Job: pull six pairs of copper contact plates inward, all round, in a 630 A breaker contact.

The pairs stand at 60° and are 5.3 mm thick. Each has a rounded seat of 3.1 mm radius, with its floor 31.4 to 31.5 mm from the contact's axis. At rest each pair needs 25 to 30 N. With the seats 1.2 mm further out, in service, it needs 35 to 40 N. Once, during fitting, the seats move out by 3.6 mm; nothing may yield.

Posts stand midway between the pairs and reach out to radius 28.5 mm. A ring face lies 3.4 mm from the seat's centre plane, to one side. The part goes on last, from outside, and is closed by hand without tools that heat or deform it. Its joint should lie between two pairs.

It encircles alternating current and reaches 105 °C. Quantity: 90,000 a year.

The force must be high at rest and rise little with travel, which calls for a long, soft extension spring with initial tension, closed into a ring. It turns 60° at each pair, so it presses each with its own tension.

Spring-hard 316 stays non-magnetic. Wire of 1.3 mm in a 6 mm coil clears the ring face by 0.4 mm. About 142 coils give 1.7 N/mm. With 20 N wound in and 4 to 4.6 mm of stretch in the coils on fitting, it pulls 27 to 28 N.

I form it on a wire former as the rounded hexagon in which it lies: 15 coils turn 4° each over a pair, with straight spans of 9 or 10 between. As formed, the spans pass at least 0.2 mm outside the posts.

The end coils are raised into hooks that stay open far enough to link by hand. At 39 N they see about 570 MPa, and briefly 910 MPa during fitting, in wire of 1,650 MPa. The coil index of 3.6 is tight, so the wire needs a wrap test.

CAD program (CadQuery, mm):

```python
"""Garter spring."""

from itertools import pairwise
from math import ceil, radians, sin, tan
import cadquery as cq

BUNDLES = 6
BUNDLE_ANGLE = 360 / BUNDLES
SPRING_D = 6
WIRE_D, PITCH = 1.3, 1.31  # the coils press on each other inside the ring and fan open only outside
COIL_R = (SPRING_D - WIRE_D) / 2
WRAP_COILS, SPAN_COILS = 15, 9.5  # fanned over a bundle, and straight to the next: 9 and 10 in turn
SIDE_COILS = WRAP_COILS + SPAN_COILS
FAN = BUNDLE_ANGLE / WRAP_COILS
HOOK_ROOM = 5.25  # coils left out for the joint; the odd quarter crosses the two hooks
COILS = BUNDLES * SIDE_COILS - HOOK_ROOM
HOOK_ARC = 255  # the throats stay open by one wire
LAY_R = PITCH * (SPAN_COILS + 0.5 / sin(radians(FAN / 2)))  # of the wire where it crosses a bundle
LAY_ASIDE = PITCH * (SPAN_COILS % 1) / tan(radians(BUNDLE_ANGLE))  # centres the ring of unequal spans
JOINT, THIRD_JOINT = 10, 0  # in coils from a bundle
HOOKS = {JOINT: (2.35, 61), THIRD_JOINT: (2.63, 59)}  # their radius, and the angle by which they are raised


def fanned(coil):
    """Whether that coil, counted from a bundle, is turned against the one before."""
    return (coil + WRAP_COILS / 2) % SIDE_COILS < WRAP_COILS


def coil_plane(coil):
    """The plane across the spring so many coils from a bundle; its x points at the wire."""
    place = cq.Location((LAY_R, LAY_ASIDE, 0), (0, 0, 1), FAN / 2)
    for n in range(int(coil)):
        place *= cq.Location((0, PITCH, 0), (0, 0, 1), FAN * fanned(n + 1))
    across = cq.Plane(origin=(COIL_R, PITCH * (coil % 1), 0), xDir=(-1, 0, 0), normal=(0, 1, 0))
    return place * cq.Location(across) * cq.Location((0, 0, 0), (0, 0, 1), 360 * coil)


def coil_runs(joint):
    """The straight runs of coils, from the joint all round and back to it."""
    first = joint + HOOK_ROOM / 2
    return list(pairwise([first, *filter(fanned, range(ceil(first), ceil(first + COILS))), first + COILS]))


def spring_hooks(joint):
    """The two end coils, raised until they reach through each other."""
    runs, (radius, lift) = coil_runs(joint), HOOKS[joint]
    raised = cq.Location((COIL_R, 0, 0), (0, 1, 0), lift) * cq.Location((-radius, 0, 0))
    hook = cq.Edge.makeCircle(radius, angle1=0, angle2=HOOK_ARC).moved(raised)
    turned = cq.Location((0, 0, 0), (1, 0, 0), 180)
    return hook.moved(coil_plane(runs[0][0]) * turned), hook.moved(coil_plane(runs[-1][1]))


joint = JOINT

coils = [
    cq.Wire.makeHelix(PITCH, PITCH * (b - a), COIL_R).moved(coil_plane(a)).Edges()[0]
    for a, b in coil_runs(joint)
]
first, second = spring_hooks(joint)
path = cq.Wire.assembleEdges([first, *coils, second])

result = (
    cq.Workplane(cq.Plane(origin=coils[1].positionAt(0.5), normal=coils[1].tangentAt(0.5)))
    .circle(WIRE_D / 2)
    .sweep(cq.Workplane(obj=path), transition="transformed", clean=False)
)
```
